- Purpose: ends the turn of a robot's first axis, 155.5° each way from straight ahead.
- Datum: the turning axis; heights from the floor, mm.
- Mounting: flat vertical wall 162 behind the axis. At height 198 it has M8 threads 22 to each side of the middle, and between them an 8 mm pin that stands out 10.
- What hits it: two rubber buffers, 20 across, on a block that turns with the arm. Their centres pass at height 198. Measured in the block's own frame they lie 173 out from the axis, and their faces stand 36 to each side of the block's middle line.
- Force: the motor's peak of 900 N m, as a slow push.
- Room: between heights 178 and 220, and no further than 28 out from the wall, where the lid of a box begins. The lid lifts off upward.
- It also carries a mark for setting the axis near zero by eye.
- Splashes and dust; 400 a year.

At 173 mm, 900 N m makes a push of 5.2 kN. I mill the stop from C45 and blacken it.

A buffer lasts longer if it is hit squarely. At 155.5° the block is 24.5° short of straight back, so both ends of the stop slant by 24.5°. The stop is 68.5 mm wide at the wall and 94 mm at its outer edge, 28 mm out, which covers the whole buffer. A height of 20 mm matches the buffer's diameter.

The pin takes the sideways push, so the screws needn't. If it carried all 5.2 kN, its shear stress would be about 104 MPa, which even an unhardened steel pin stands. Its hole is reamed 11 mm deep.

The slant also turns 5.2 kN × sin 24.5° = 2.2 kN of the push outward, off the wall, and that is left to the screws. As the stop tries to tilt about its far edge, the nearer screw takes just under 4 kN. An M8 screw of class 8.8 is tightened to some 16 kN, so the stop stays on the wall.

The two M8 heads are sunk 9 mm, which leaves 19 mm under them. A slot in the top, 2 mm deep, is the zero mark.

The model, in CadQuery:

```python
"""Base stop. The origin lies on the wall's face, midway between the screws at height 198; x points out from the wall, away from the turning axis, and z points up."""

import math
import cadquery as cq

RANGE = {"A1": (-155, 155)}
CLEARANCE = {8: 9}
COUNTERBORE = {8: 15}
BUFFER = (20, 18, 6)
OVERRUN = 0.5  # degrees from the end of a range to the buffer
MARK = (14, 4)  # a pair of marks brings an axis near its zero by eye

FOOT = 324
WALL_X = -FOOT / 2
STOP_REACH = 28
STOP_HEIGHT = 20
STOP_GRIP = 19
BUFFER_STEM = (36, 35)  # carries the buffers of A1: width, height
STOP_ANGLE = math.radians(180 - RANGE["A1"][1] - OVERRUN)  # at this slant the stop's ends stand square to the buffers
STOP_END = [(x, (x - WALL_X) * math.tan(STOP_ANGLE) - (BUFFER_STEM[0] / 2 + BUFFER[1]) / math.cos(STOP_ANGLE)) for x in (0, STOP_REACH)]
STOP_SCREWS, STOP_PINS = [(22, 0), (-22, 0)], [(0, 0)]

bottom = -STOP_HEIGHT / 2
top = STOP_HEIGHT / 2

part = (
    cq.Workplane("XY", origin=(0, 0, bottom))
    .polyline([(x, -y) for x, y in STOP_END] + STOP_END[::-1])
    .close()
    .extrude(top - bottom)
    .edges("|Z")
    .fillet(1)
)

# screws with sunk heads
part = (
    part.faces(">X")
    .workplane(origin=(0, 0, 0))
    .pushPoints(STOP_SCREWS)
    .cboreHole(CLEARANCE[8], COUNTERBORE[8], STOP_REACH - STOP_GRIP)
)

# reamed pin hole with a lead-in chamfer, drilled deeper than it is finished
part = part.faces("<X").workplane(origin=(0, 0, 0)).pushPoints(STOP_PINS).hole(7.8, 12)
part = part.faces("<X").workplane(origin=(0, 0, 0)).pushPoints(STOP_PINS).cskHole(8, 9, 90, depth=11)

# zero mark
mark = cq.Workplane("XY", origin=(6, 0, top - 2)).slot2D(*MARK).extrude(6)

result = part.cut(mark)
```
